A submersible's trim tank is a steel cylinder that the sea tries to crush. It needs stiffening from inside, at three stations.

- Shell: 220 mm outside, 5 mm wall, 1,020 mm long, lying level. It is rolled, and true only to about 1 mm on its 210 mm bore.
- Stations: 255, 510 and 765 mm from one end. The stiffener slides in from an open end and is welded there.
- Pressure: 2.0 MPa outside, while the tank may be nearly empty.
- Water must drain along the floor, and air must pass along the top.
- The inside is flow-coated with epoxy after welding.
- Two tanks a year, so six pieces.

A short tube's buckling pressure rises roughly as its free length falls. Three flat rings cut 1,020 mm to 255 and so raise the elastic figure about fourfold, from some 9 MPa to 39. The wall yields before that, at 355 × 5 / 110 = 16 MPa even if it is truly round, so the real gain is less than twofold. The rings also hold the rolled shell round. They are laser-cut from 6 mm S355, which welds to the shell.

A ring cut to the full bore would jam in a shell that is 1 mm out. Most of the rim is therefore 1.5 mm clear, which also makes the root gap for the weld. Over 40° at the bottom, the rim is only 0.1 mm clear. The ring slides in on this sole, which centres it and sets the gap round the rest.

The 160 mm hole leaves 23.5 mm of ring depth and lets water and epoxy through. Two half-round notches, cut at 12 mm diameter at the very top and bottom, stop air and water from being trapped between rings.

The part in CadQuery (millimetres):

```python
"""Tank ring, drawn flat; +X is up in the tank. Notches at top and bottom pass air and water."""

import math
import cadquery as cq

SIDES = (1, -1)
GAP = 0.1  # root gap of welds on curved faces
ROLL_GAP, SOLE_ANGLE = 1.5, 40  # root gap of a ring frame in a shell that is only rolled, good to 1 on its diameter, and the arc on which the frame stands


def polar(r, angle):
    return (r * math.cos(math.radians(angle)), r * math.sin(math.radians(angle)))


def circle_of(count, r, first=0):
    return [polar(r, first + 360 * k / count) for k in range(count)]


RIB_T = 6
TANK_D = 220
TANK_WALL = 5
TANK_RING_BORE = 160


def ring_frame(bore, down, t):
    """The rim of a frame in a rolled shell. It slides in on its sole, which sets the root gap round the rest; down is the sole's bearing."""
    wedge = (
        cq.Workplane("XY")
        .polyline([(0, 0), *(polar(bore, down - s * SOLE_ANGLE / 2) for s in SIDES)])
        .close()
        .extrude(t)
    )
    sole = cq.Workplane("XY").circle(bore / 2 - GAP).extrude(t).intersect(wedge)
    return cq.Workplane("XY").circle(bore / 2 - ROLL_GAP).extrude(t).union(sole)


bore = TANK_D - 2 * TANK_WALL
result = (
    ring_frame(bore, 180, RIB_T)
    .cut(cq.Workplane("XY").circle(TANK_RING_BORE / 2).extrude(RIB_T))
    .cut(cq.Workplane("XY").pushPoints(circle_of(2, bore / 2)).circle(12 / 2).extrude(RIB_T))
)
```
